A double grill grate stands on embers on either face, and this piece carries one end of a grid and forms both feet there. Measured from its middle, 2.5 mm rods cross it at 0 and at every 25 mm from ±50 to ±200 mm, and 5 mm handle shanks cross at ±24 or ±25 mm; all run on towards the grid's other end. A loose link with a round end 7.5 mm wide inside encloses it at ±137.5 mm, where it must be straight and free. The food lies on the rods, 60 to 80 mm above the hearth, and the hearth is 500 mm wide. The worst load is 24 N, partly spread along the piece and partly at the handle shanks, with feet that may slide on ash. We need 200,000 a year.

One wire can be both the bar and its two legs, which saves joints in the fire. I use 4.5 mm S355 wire, bent on a 3D wire bender and left bare. Zinc plating would keep rust off for longer, but zinc melts at 419 °C, feet among embers get hotter, and it can then give off fumes beside the food. The welded grid is wiped with food-grade oil against rust instead; fire burns the oil off, so the user must dry and oil the grate after use. I ask the designers of the rest of the grid and of the links to leave out zinc too, since their pieces lie over the same embers. The knees are at ±214 mm, so the bends start clear of the last rod. Even with all 24 N at the middle of the 441 mm between the feet, the bar sees 2,646 N mm and 296 MPa, against a cold yield of 355 MPa; hot, it is to be tested.

Each leg drops 63 mm between centre lines, which puts the rods' food side about 70 mm above the hearth. It leans out 6°, and the feet measure 446 mm overall. A hairpin 17 mm wide between centres gives a short flat foot. Its 45 mm tail returns under the rods at 175 and 200 mm; welds at both stop the leg from twisting. All eight bends have a 6 mm centre-line radius, so one tool makes them.

The part in CadQuery (millimetres):

```python
"""Leg bar."""

from math import radians, tan
import cadquery as cq

BAR_D = 4.5  # the wire's diameter; bare steel, no zinc, as the feet stand among embers
END_CHAMFER = 0.4
KNEE_Y = 214
LEG_HEIGHT = 63
LEG_LEAN = 6
LEG_WIDTH = 17
LEG_R = 6
TAIL_LENGTH = 45


def mirrored(half):
    """A wire's corners, continued by their mirror image in y."""
    return half + [(x, -y, z) for x, y, z in reversed(half)]


FOOT_Y = KNEE_Y + LEG_HEIGHT * tan(radians(LEG_LEAN))
LEG_BAR = mirrored([(LEG_WIDTH, KNEE_Y - TAIL_LENGTH, 0), (LEG_WIDTH, KNEE_Y, 0), (LEG_WIDTH, FOOT_Y, -LEG_HEIGHT),
                    (0, FOOT_Y, -LEG_HEIGHT), (0, KNEE_Y, 0)])


def bent_wire(d, corners, radius):
    points = [cq.Vector(*corner) for corner in corners]
    path = cq.Wire.makePolygon(points).fillet(radius)
    return (
        cq.Workplane(cq.Plane(origin=points[0], normal=points[1] - points[0]))
        .circle(d / 2)
        .sweep(path)
        .faces("%PLANE")
        .edges()
        .chamfer(END_CHAMFER)
    )


result = bent_wire(BAR_D, LEG_BAR, LEG_R)
```
